Six pillars hold a quadcopter's battery deck 23 mm above its main plate; at 2,000 aircraft a year that is 12,000. Both plates are 2.5 mm carbon laminate with 3.2 mm holes. An M3 screw enters each end of a pillar, reaching 5 to 5.5 mm in, and is tightened to about 1,000 N.

Keep the pressure on the laminate under 120 MPa. The deck's edge is 3.7 mm from the nearest hole centres, so stay under 7 mm across. An antenna holder will slide over two of the pillars, and its bore will be made to suit yours. The deck carries 80 N in all, so the screws are the real load. Dry outdoor use, and low mass matters.

The end face is what needs sizing. At 5 mm diameter, with the edge only broken by 0.1 mm and a 3.3 mm thread mouth, it keeps 9.5 mm², so 1,000 N presses with 105 MPa. An ordinary 0.3 mm chamfer would leave 6.7 mm² and 150 MPa, over the limit. A 4.5 mm pillar would reach nearly 170 MPa.

The pillar is turned from 6061-T6 bar and anodised black, a quick part for a bar lathe. It stays plain and round, so the antenna holder can slide over it at any angle.

Both ends are tapped M3, 10 mm deep. The screws use about half of that, so one pillar accepts a longer screw if that is all a customer has. The two tap drills meet in the middle, which leaves a hollow pillar and saves a little weight.

The part in FreeCAD (millimetres):

```python
"""Standoff."""

import FreeCAD as App
import Part
from FreeCAD import Vector

STANDOFF_D, STANDOFF_H = 5, 23
STANDOFF_TAP = 10               # the two tap drills meet
STANDOFF_EDGE = 0.1             # only broken, so that the whole end face bears on the laminate
TAP_ROOM = 1.5
THREAD_MOUTH = 0.15


def tapped_hole(thread, pitch, depth):
    """A thread from z = 0 upward, with its lead-in and its tap drill."""
    core = (thread - pitch) / 2
    mouth = Part.makeCone(thread / 2 + THREAD_MOUTH, thread / 2, THREAD_MOUTH)
    bore = Part.makeCylinder(thread / 2, depth - THREAD_MOUTH, Vector(0, 0, THREAD_MOUTH))
    drill = Part.makeCylinder(core, TAP_ROOM, Vector(0, 0, depth))
    tip = Part.makeCone(core, 0, 0.36 * core, Vector(0, 0, depth + TAP_ROOM))
    return mouth.multiFuse([bore, drill, tip])


def pillar(diameter, length, edge, *thread):
    """A round pillar, tapped at both ends."""
    part = Part.makeCylinder(diameter / 2, length)
    part = part.makeChamfer(edge, [e for e in part.Edges if isinstance(e.Curve, Part.Circle)])
    hole = tapped_hole(*thread)
    flipped = hole.rotated(Vector(0, 0, length / 2), Vector(0, 1, 0), 180)
    return part.cut([hole, flipped])


result = pillar(STANDOFF_D, STANDOFF_H, STANDOFF_EDGE, 3, 0.5, STANDOFF_TAP)
Part.show(result)
```
